- Turned down, it chocks the curved runners of a child's rocking chair so that the chair stands still. Folded up, it must stay there while the chair rocks.
- It spans two side frames, inner faces 364 mm apart, and turns in their 20.8 mm bores, 40.5 mm above the floor.
- Nuts with a 19 x 5 mm thread bear 9 mm outside the inner faces.
- A sponge ring, 32 mm outside, 20 mm inside and 4 mm thick, goes between the bar and each frame, and needs 1 mm of squeeze to give friction.
- A lug on each frame, 15 mm high, stops it at 46° below level, pointing outward. The bar swings there from its fold under the chair, through straight down, while that end of the chair is lifted. The lug's face lies 11 mm from the turning axis.
- The chair must stay on its runners, with under 2° of rocking left.
- At worst, chair and child lean on one bar: 222 N.
- Two per chair, 60,000 a year.

The bar has to reach almost to the floor without lifting the chair. It is a flat bar, 22 mm thick to meet the lugs, with ears that reach 47 mm from the axis. At 46° their rounded edge ends about 1 mm above the floor. Ears 2 mm longer would go 1.4 mm lower and take the runners off the ground.

There are three ears, one at each end and one in the middle; between them the bar is only 24 mm deep from the axis. The end ears also overlap the lugs.

Round hubs of 30 mm end 3 mm from each frame, which squeezes the 4 mm sponge to 3. Friction alone holds the folded bar.

It is hollow HDPE, blow-moulded flat through one stud. The mould forms the 20 mm journals and both threads on its parting. A long groove and dimples mark each face.

The part in CadQuery (millimetres):

```python
"""Stop bar."""

import math
import cadquery as cq

WALL = 2.5
DRAFT = 1.5
EDGE_R = 4
MOUTH_R = 3
EASE = 0.8
JOURNAL_D = 20
JOURNAL_L = 20
THREAD_D, ROOT_D, PITCH, TURNS = 19, 16, 5, 2  # a coarse buttress thread
RIDGE_Z, RIDGE_W, CREST_W, FLANK = 2, 2.4, 1.4, 0.25  # it starts so far from the journal; the loaded flank rises so far
NUT_H = 18.5
HEAD_H = 4
COUNTERBORE = 19
STUD_L = NUT_H - HEAD_H
INNER_Y, SIDE_T = 182, 28
OUTER_Y = INNER_Y + SIDE_T
GROOVE_W = 12
STOP_T, STOP_REACH, EAR_REACH, EAR_W, EAR_FLANK = 22, 24, 47, 44, 14
MID_EAR_W, STOP_GROOVE_X, DIMPLE, DIMPLE_D = 54, 11, (32, 156), 14
STOP_GAP = 3
HUB_D = 30
SIDE_FLOOR = OUTER_Y - COUNTERBORE


def slab(outline, thickness, t):
    """An outline drafted both ways from the parting plane, with round edges."""
    profile = cq.Workplane(obj=outline).toPending()
    if t:
        profile = profile.offset2D(-t)
    return (
        profile.extrude(thickness / 2 - t, both=True, taper=DRAFT)
        .faces("|Z")
        .edges()
        .fillet(EDGE_R - t)
    )


def recess(length, width, depth, t, taper=10, floor_r=2.5):
    """The steel that forms a recess below z = 0; it stands 5 proud."""
    grow = 2 * (5 * math.sin(math.radians(taper)) + t) / math.cos(math.radians(taper))
    top = cq.Workplane("XY", origin=(0, 0, 5))
    if length > width:
        top = top.slot2D(length + grow, width + grow)
    else:
        top = top.circle((width + grow) / 2)
    return top.extrude(-(5 + depth + t), taper=taper).faces("<Z").edges().fillet(floor_r + t)


def ends(x, y, z):
    """The frames at both ends of a cross member, right one first; their z points outward."""
    return [cq.Location((x, -y, z), (90, 0, 0)), cq.Location((x, y, z), (-90, 0, 0))]


def stud(t):
    """Along z; z = 0 is the face of a nut that is screwed home."""
    journal, core, step = JOURNAL_D / 2 - t, ROOT_D / 2 - t, -0.2
    profile = cq.Workplane("XZ").moveTo(0, -JOURNAL_L).lineTo(journal, -JOURNAL_L)
    if t:
        a = math.acos((ROOT_D / 2 - journal) / t)
        profile = profile.lineTo(journal, step - t * math.sin(a)).threePointArc(
            (ROOT_D / 2 - t * math.cos(a / 2), step - t * math.sin(a / 2)), (core, step)
        )
    else:
        profile = profile.lineTo(journal, step).lineTo(core, step)
    p = (
        profile.lineTo(core, STUD_L - t)
        .lineTo(0, STUD_L - t)
        .close()
        .revolve(360, (0, 0, 0), (0, 1, 0))
    )
    if not t:
        helix = cq.Wire.makeHelix(PITCH, PITCH, ROOT_D / 2)
        foot, crest = ROOT_D / 2 - 0.2, THREAD_D / 2
        turn = (
            cq.Workplane("XZ")
            .polyline([(foot, 0), (crest, FLANK), (crest, FLANK + CREST_W), (foot, RIDGE_W)])
            .close()
            .sweep(helix, isFrenet=True)
        )
        for k in range(TURNS):
            p = p.union(turn.translate((0, 0, RIDGE_Z + k * PITCH)))
    return p


STOP_STUDS = ends(0, SIDE_FLOOR, 0)


def stop_bar_body(t):
    """The ears point along +x."""
    hub = INNER_Y - STOP_GAP
    half = [(-STOP_T / 2, hub - 0.3), (EAR_REACH, hub - 0.3), (EAR_REACH, INNER_Y - EAR_W), (STOP_REACH, INNER_Y - EAR_W - EAR_FLANK),
            (STOP_REACH, MID_EAR_W / 2 + EAR_FLANK), (EAR_REACH, MID_EAR_W / 2)]
    points = [(x, -y) for x, y in half] + half[::-1]
    outline = (
        cq.Sketch()
        .polygon(points + points[:1])
        .vertices("not <X")
        .fillet(9)
        .reset()
        .vertices("<X")
        .fillet(4.5)
        .reset()
    )
    p = slab(outline.wires().val(), STOP_T, t)

    groove = (
        recess(2 * INNER_Y - 42, GROOVE_W, 6, t)
        .rotate((0, 0, 0), (0, 0, 1), 90)
        .translate((STOP_GROOVE_X, 0, STOP_T / 2))
    )
    dimple = recess(0, DIMPLE_D, 6, t)
    dimples = [dimple.translate((DIMPLE[0], y, STOP_T / 2)) for y in (DIMPLE[1], -DIMPLE[1])]
    for tool in [groove, *dimples]:
        p = p.cut(tool).cut(tool.mirror("XY"))
    mouths = [e for f in p.faces("<Z or >Z").vals() for w in f.innerWires() for e in w.Edges()]
    p = p.newObject(mouths).fillet(MOUTH_R - t)

    if t:  # the rim of each hub is pinched solid
        rim = cq.Sketch().rect(STOP_T - t, STOP_T - t).vertices().fillet(MOUTH_R).reset()
        for end in ends(0, hub - t - 0.3, 0):
            p = p.union(cq.Workplane(cq.Plane(end)).placeSketch(rim).extrude(-EASE * t, taper=33))
        cone = cq.Solid.makeCone(JOURNAL_D / 2 - 0.4, JOURNAL_D / 2 - t - 0.1, EASE * t)
        for end in ends(0, hub - t - 0.4, 0):
            p = p.union(cq.Workplane(obj=cone.moved(end)))
    else:
        for end in ends(0, hub - WALL, 0):
            p = p.union(cq.Workplane(cq.Plane(end)).cylinder(2 * WALL, HUB_D / 2))

    pin = stud(t).val()
    for end in STOP_STUDS:
        p = p.union(cq.Workplane(obj=pin.moved(end)))
    return p


open_stud = STOP_STUDS[1]
bore = cq.Workplane(cq.Plane(open_stud * cq.Location((0, 0, STUD_L)))).cylinder(2 * WALL, ROOT_D / 2 - WALL)

result = stop_bar_body(0).cut(stop_bar_body(WALL)).cut(bore)
```
